This piece carries a robot's tool drive and tips ±120° in a fork. From the tipping axis, x toward the tool, the cheeks stand 38.5 mm to each side and the fork's floor 60 mm behind, sloping back to 82 mm at z = ±56 mm. A gear output meets it 29 mm out on one side: 12 mm centring bore, which a bush with a 15 × 3 mm head joins to this piece, and nine places on a 24 mm circle, eight for M4 screws and one for a 4 mm dowel. A fixed 56 mm housing round that needs a shaft seal. Opposite, a 42 × 7 mm bearing runs on a hollow trunnion that brings in the leads, and a fixed 5 mm stop pin ends 33 mm out, 27.5 mm above the axis. It stops against two buffers, each 12 mm long, which lie in this piece. To set the zero, a 4 mm gauge pin enters the piece on the same side, 27.5 mm below the axis. The tool drive is 70 mm across, backs onto x = 47 mm and takes eight M3 screws on 63 mm; its motor, 54.5 mm across, runs back to x = −46 mm. Peak torque is 51 N m, with coolant splashes. 300 a year.

The piece is a shell round a motor, with precise seats on three sides. A cored sand casting in A356 gives the hollow, with walls of about 4.5 mm, and milling gives the seats.

The sides are cut flat 37 mm out, 1.5 mm clear of the cheeks. The rounded back stays within 58 mm of the axis, so it passes the fork's floor.

At the gear, 4 mm of metal stays under the M4 heads. Friction carries the torque if each screw clamps 51 / (8 × 0.012 × 0.15) = 3.5 kN. A 64 mm bore takes the seal. The centring bore and the bearing seat opposite are both cut from the bearing's side, so they share one axis.

In front, a 70 mm bore centres the drive. Behind it a 56 mm way passes the motor, which measures 54.5 mm over its rounded corners. Beside the 70 mm bore the flat sides leave a wall of only 37 − 35 = 2 mm; it centres the drive, and the shoulder with the M3 threads carries it. The stop pin runs in a curved groove 6 mm wide and 5 mm deep, 1 mm more than it needs each way.

The part in CadQuery (millimetres):

```python
"""Wrist."""

from math import cos, degrees, radians, sin, tan
import cadquery as cq


def polar(r, angle, u=0, v=0):
    return u + r * cos(radians(angle)), v + r * sin(radians(angle))


def circle_of(d, count, start=0, centre=(0, 0)):
    return [polar(d / 2, start + 360 * k / count, *centre) for k in range(count)]


RANGES = {"J5": (-120, 120)}
ZEROS = {"J5": 0}
OVERRUN = 1  # degrees from the end of a range to the buffer
WALL = 5
STOCK = 2
DRAFT = 2
LEAD = 0.5
PITCH = {3: 0.5, 4: 0.7, 5: 0.8, 6: 1, 8: 1.25, 10: 1.5}
CLEAR = {3: 3.4, 4: 4.5, 5: 5.5, 6: 6.6, 8: 9, 10: 11, 12: 13.5}
HEAD = {3: 5.5, 4: 7, 5: 8.5, 6: 10, 8: 13, 10: 16}  # ISO 4762
ZERO_PIN = 4
ZERO_DEPTH = 5
BEARINGS = {"6806": (30, 42, 7, 24)}  # bore, outside, width, grams


class BUSH_12:
    d = 12
    length = 10
    head, head_high = 15, 3
    reach = 3


class J5:
    hub = 37
    body = 56
    face, inner, cast = 29, 25, 22
    turning = (24, 9, 4, 20)
    bush = BUSH_12
    dowel = (4, 10)
    seal = (64, 5)
    bearing, tight = "6806", 0.02
    throat = 38
    support_screws = (55, 6, 3, 10)
    pin, bite, pin_at = 5, 4, 90
    buffer = 12
    zero_at = 270
    dowel_at, *output_screws = circle_of(*turning[:2])


GROOVE_PLAY = 1  # a stop groove is so much wider and deeper than its pin needs


class J6:
    motor_level = 47
    flange = 70
    fixed = (63, 8, 3, 35)


WRIST_BARREL, WRIST_FRONT = 74, 69.5
WRIST_BODY = [(-57, 0, 0), (-54, 23, 14), (-36, 40, 24), (30, 40, 200), (WRIST_FRONT + 5, 38.5, 0), (WRIST_FRONT + 5, 0, 0)]
WRIST_THROAT = 56
NEAR, FAR, FRONT = "-Y", "+Y", "+X"
WAYS = {NEAR: (0, -1, 0), FAR: (0, 1, 0), FRONT: (1, 0, 0)}
ORIGIN = [(0, 0)]


def plane(side, spot):
    u, v = spot
    if side == FRONT:
        return cq.Plane((0, u, v), (0, 1, 0), WAYS[side])
    return cq.Plane((u, 0, v), (1, 0, 0), WAYS[side])


def turned(side, spots, outline):
    """Solids of revolution about a side's normal, from points (radius, level)."""
    solid = cq.Workplane("XZ").polyline(outline).close().revolve(360, (0, 0, 0), (0, 1, 0)).val()
    return cq.Workplane("XY").newObject([solid.moved(cq.Location(plane(side, spot))) for spot in spots])


def boss(side, spots, d, low, high, draft=0):
    top = d / 2 - (high - low) * tan(radians(draft))
    return turned(side, spots, [(0, low), (d / 2, low), (top, high), (0, high)])


def seat(side, d, top, floor):
    """A round seat that is finished to H7, and gets a lead-in."""
    r = d / 2
    return turned(side, ORIGIN, [(0, floor), (r, floor), (r, top - LEAD), (r + LEAD + 0.2, top + 0.2), (0, top + 0.2)])


def blind_holes(side, spots, d, drill, top, floor, further):
    """Under a blind thread or dowel the drill goes on."""
    r, core, drilled_to = d / 2, drill / 2, floor - further
    end = [(0, drilled_to - core * tan(radians(20))), (core, drilled_to), (core, floor)]
    return turned(side, spots, [*end, (r, floor), (r, top), (0, top)])


def spindle(rows, wall=0):
    """A body of revolution about x, from rows (x, radius, corner radius). With a wall it is the room inside, open at the front."""
    points = [(x + wall * (k < 2), r and r - wall) for k, (x, r, _) in enumerate(rows)]
    outline = cq.Wire.makePolygon([cq.Vector(*spot) for spot in points], close=True)
    for spot, (_, _, corner) in zip(points, rows):
        if corner:
            vertex = cq.selectors.NearestToPointSelector((*spot, 0)).filter(outline.Vertices())
            outline = outline.fillet2D(corner - wall, vertex)
    return cq.Workplane("XY").add(outline).toPending().revolve(360, (0, 0, 0), (1, 0, 0))


def block(front, width):
    """All that lies short of a front level, across a width."""
    return cq.Workplane("XY", origin=(-60, 0, 0)).box(60 + front, width, 100, centered=(False, True, True))


def buffer_noses(joint, name):
    """The two angles on the hub at which the stop pin meets a buffer."""
    low, high = (joint.pin_at + end for end in RANGES[name])
    clear = OVERRUN + degrees(joint.pin / joint.support_screws[0])
    return low - clear, high + clear


def buffer_angle(joint):
    """From a buffer's nose to the centre of its round tail, which lies in the groove's end."""
    return degrees((2 * joint.buffer - joint.pin - GROOVE_PLAY) / joint.support_screws[0])


def groove_floor(joint):
    return joint.hub - joint.bite - GROOVE_PLAY


def stop_track(joint, name):
    """The curved groove in which a stop pin runs or bends, from one angle to another."""
    low, high = buffer_noses(joint, name)
    low, high = low - buffer_angle(joint), high + buffer_angle(joint)
    middle = (low + high) / 2
    radius, half = joint.support_screws[0] / 2, (joint.pin + GROOVE_PLAY) / 2
    top = joint.hub + 0.2
    return (
        cq.Workplane("XZ", origin=(0, top, 0))
        .moveTo(*polar(radius + half, low))
        .threePointArc(polar(radius + half, middle), polar(radius + half, high))
        .threePointArc(polar(half, high + 90, *polar(radius, high)), polar(radius - half, high))
        .threePointArc(polar(radius - half, middle), polar(radius - half, low))
        .threePointArc(polar(half, low - 90, *polar(radius, low)), polar(radius + half, low))
        .close()
        .extrude(top - groove_floor(joint))
    )


def bearing_shoulder(joint):
    return joint.hub - LEAD - BEARINGS[joint.bearing][2]


def wrist_outside():
    return (
        spindle(WRIST_BODY)
        .rotate((0, 0, 0), (1, 0, 0), -90)
        .union(boss(NEAR, ORIGIN, WRIST_BARREL, 8, J5.hub + 2 * STOCK, DRAFT))
        .union(boss(FAR, ORIGIN, WRIST_BARREL, 8, J5.hub + 2 * STOCK, DRAFT))
        .intersect(block(WRIST_FRONT, 2 * J5.hub))
    )


def wrist_room():
    """The room in the hub, less the walls that carry the reducer's output and the support bearing."""
    far_wall = min(bearing_shoulder(J5) - 2, groove_floor(J5) - 3.5)
    return (
        spindle(WRIST_BODY, WALL - 0.5)
        .intersect(block(J6.motor_level - 16, 100))
        .cut(boss(NEAR, ORIGIN, J5.turning[0] + HEAD[J5.turning[2]] + 6, J5.cast, 80))
        .cut(boss(NEAR, ORIGIN, J5.seal[0] + 7, J5.face - 4, 80))
        .cut(boss(FAR, ORIGIN, J5.support_screws[0] + 12, far_wall, 80))
    )


wrist = wrist_outside().cut(wrist_room())

# The two fits that give the axis, the centring bore and the bearing seat, are both cut from the far side.
m, shoulder, bush = J5.turning[2], bearing_shoulder(J5), J5.bush
mastering_hole = polar(J5.support_screws[0] / 2, J5.zero_at + ZEROS["J5"])
wrist = (
    wrist
    # room for the reducer
    .cut(boss(NEAR, ORIGIN, J5.body + 2, J5.face, J5.hub + 0.2))
    # seal bore
    .cut(seat(NEAR, J5.seal[0], J5.hub, J5.hub - LEAD - J5.seal[1]))
    # output screws
    .cut(boss(NEAR, J5.output_screws, CLEAR[m], J5.cast - 1, J5.face + 0.2))
    # output dowel
    .cut(boss(NEAR, [J5.dowel_at], J5.dowel[0], J5.cast - 1, J5.face + 0.2))
    # throat
    .cut(boss(FAR, ORIGIN, J5.throat, shoulder - 6, J5.hub + 0.2))
    # bearing seat
    .cut(seat(FAR, BEARINGS[J5.bearing][1] - J5.tight, J5.hub, shoulder))
    # centring bore
    .cut(boss(FAR, ORIGIN, bush.d, -J5.face - STOCK - 0.5, 1 - J5.cast))
    # seat of the centring bush
    .cut(boss(FAR, ORIGIN, bush.head + 2, bush.length - bush.head_high - bush.reach - J5.face, 1 - J5.cast))
    # stop groove
    .cut(stop_track(J5, "J5"))
    # mastering hole
    .cut(blind_holes(FAR, [mastering_hole], ZERO_PIN, ZERO_PIN - 0.2, J5.hub + 0.2, J5.hub - ZERO_DEPTH, 1))
)
# seats of the output screws
for spot in J5.output_screws:
    wrist = wrist.cut(boss(FAR, [spot], HEAD[m] + 1.5, -J5.inner, 1 - J5.cast))

m = J6.fixed[2]
result = (
    wrist
    # bore for the J6 unit
    .cut(seat(FRONT, J6.flange, WRIST_FRONT, J6.motor_level))
    # way for the J6 motor
    .cut(boss(FRONT, ORIGIN, WRIST_THROAT, J6.motor_level - 17, J6.motor_level + 0.2))
    # J6 unit screws
    .cut(blind_holes(FRONT, circle_of(*J6.fixed[:2], 22.5), m, m - PITCH[m], J6.motor_level + 0.2, J6.motor_level - 7, 2 * PITCH[m]))
)
```
